- Sets a potentiometer on the control panel of a bench instrument, by two fingers, through 300°.
- Heights count from the panel's face.
- Shaft: 6 mm, ending at 12.5 mm. From 6.5 mm up it has a flat 1.5 mm from the axis.
- Round the shaft stand a 7 mm threaded bush, up to 5.5 mm, and its nut, 10 mm across flats and 2 mm high. The knob must hide the bush and touch neither.
- Three stand in a column at 25 mm pitch, with finger room between them.
- Clean room, gloved hands, wiped with isopropanol.
- 360 a year.

At 360 a year a turned knob needs no mould, and aluminium 6061 stands up to isopropanol.

The grip is 13 mm across, which leaves 12 mm between neighbouring grips for gloved fingers. Below it a 16 mm skirt hides the nut from above. The skirt starts 2.5 mm above the panel, 0.5 mm clear of the nut.

Inside, an 8 mm recess reaches up to 6 mm and clears the bush by 0.5 mm all round and above. The 6 mm bore continues to 12.8 mm, so the shaft's end stays 0.3 mm free and 1.2 mm of metal closes the top. That bore needs a flat-bottomed drill, as the point of a common 118° one is 1.8 mm long and would break through the cap.

An M3 set screw at 9.5 mm meets the middle of the shaft's flat. It carries the turning effort positively and lets the knob come off for service.

CAD program (CadQuery, mm):

```python
"""Knob."""

import cadquery as cq

KNOB_SKIRT = 5.5

knob = (
    cq.Workplane("XZ")
    .polyline([(3, 12.8), (3, 6), (4, 6), (4, 2.5), (8, 2.5), (8, KNOB_SKIRT), (6.5, KNOB_SKIRT + 1.5), (6.5, 14), (0, 14), (0, 12.8)])
    .close()
    .revolve(360, (0, 0), (0, 1))
)
knob = knob.edges(cq.selectors.NearestToPointSelector((0, 0, KNOB_SKIRT + 1.5))).fillet(3)
knob = knob.edges(">Z").fillet(1)
knob = knob.cut(cq.Workplane("YZ", origin=(0, 0, 9.5)).circle(3 / 2).extrude(8))

result = knob
```
